The headrest frame of a treatment table hinges on two short pins, one on each side, and tilts 30° up and 20° down. I need the arm that carries the hinge bush out from the frame.

From the hinge axis, the frame's side tube begins 28 mm away and runs on from there. It is 30 mm square, with its corners rounded to 5 mm, and centred on the axis's height. A 10 mm end plate closes it, flush with its outer side. Your part lies against that outer side. The bush is 18 mm outside and 12 mm long, with a flange 1 mm thick on the inner face, and takes a 16 mm pin.

On the other side of the axis, the table's fixed frame stands 37 mm away. A person who sits on the headrest loads each hinge with up to 3.3 kN, mostly along the tube. 240 a year, welded and painted.

With the load mostly in line with the tube, a flat arm in tension is enough: 12 mm S235 plate, laser-cut. The thickness supports the bush's whole length behind its flange, which gives 3,300 / (16 × 11) = 19 MPa on the bush.

The eye has a radius of 16 mm. Beside the finished 18 mm hole that leaves 14 by 12 mm of steel, or 20 MPa, and the eye turns 21 mm clear of the fixed frame.

The tail ends 68 mm from the axis, so it overlaps the tube by 40 mm and gets long side welds. It narrows to 20 mm there, which is all the flat between the tube's rounded corners. Where the tube begins it is still 27 mm wide, so its edges overhang the rounding by up to 3.6 mm. The side welds therefore fill the grooves over the corners, and are not plain fillets on a flat. The bush's seat is reamed after welding, in line with the one opposite, because welding shifts both. A hole cut at the bush's own 18 mm would leave nothing to ream, so the laser cuts it at 16 mm, and the 1 mm left all round is then bored and reamed. The shape is symmetrical, so one part serves either side.

CAD program (build123d, mm):

```python
"""Head ear."""

import math
from build123d import *

LUG = 12
TILT_PIN_D, TILT_EYE_R, EAR_L = 16, 16, 68


def outline(*corners):
    """A polygon through (x, y) or (x, y, corner radius)."""
    with BuildSketch() as shape:
        Polygon(*[c[:2] for c in corners], align=None)
        for x, y, r in (c for c in corners if len(c) == 3):
            fillet(shape.vertices().sort_by_distance((x, y, 0))[0], r)
    return shape.sketch if shape.faces()[0].normal_at().Z > 0 else Sketch() + -shape.faces()[0]


def eye(r, *corners):
    """A lug: a round end about the origin, and from it anticlockwise through the corners."""

    def touch(corner, side):
        turn = math.atan2(corner[1], corner[0]) + side * math.acos(r / math.hypot(*corner[:2]))
        return r * math.cos(turn), r * math.sin(turn)

    with BuildSketch() as shape:
        Circle(r)
        add(outline((0, 0), touch(corners[0], -1), *corners, touch(corners[-1], 1)))
    return shape.sketch


shape = eye(TILT_EYE_R, (-EAR_L, 10, 3), (-EAR_L, -10, 3))
thickness = LUG
holes = [(0, 0, TILT_PIN_D)]  # as cut: 2 under the bush's seat, which is bored and reamed to 18 after welding
centred = True

with BuildPart() as flat:
    with BuildSketch(Plane.XY.offset(-thickness / 2 if centred else 0)):
        add(shape)
        for x, y, d in holes:
            with Locations((x, y)):
                Circle(d / 2, mode=Mode.SUBTRACT)
    extrude(amount=thickness)

result = flat.part
```
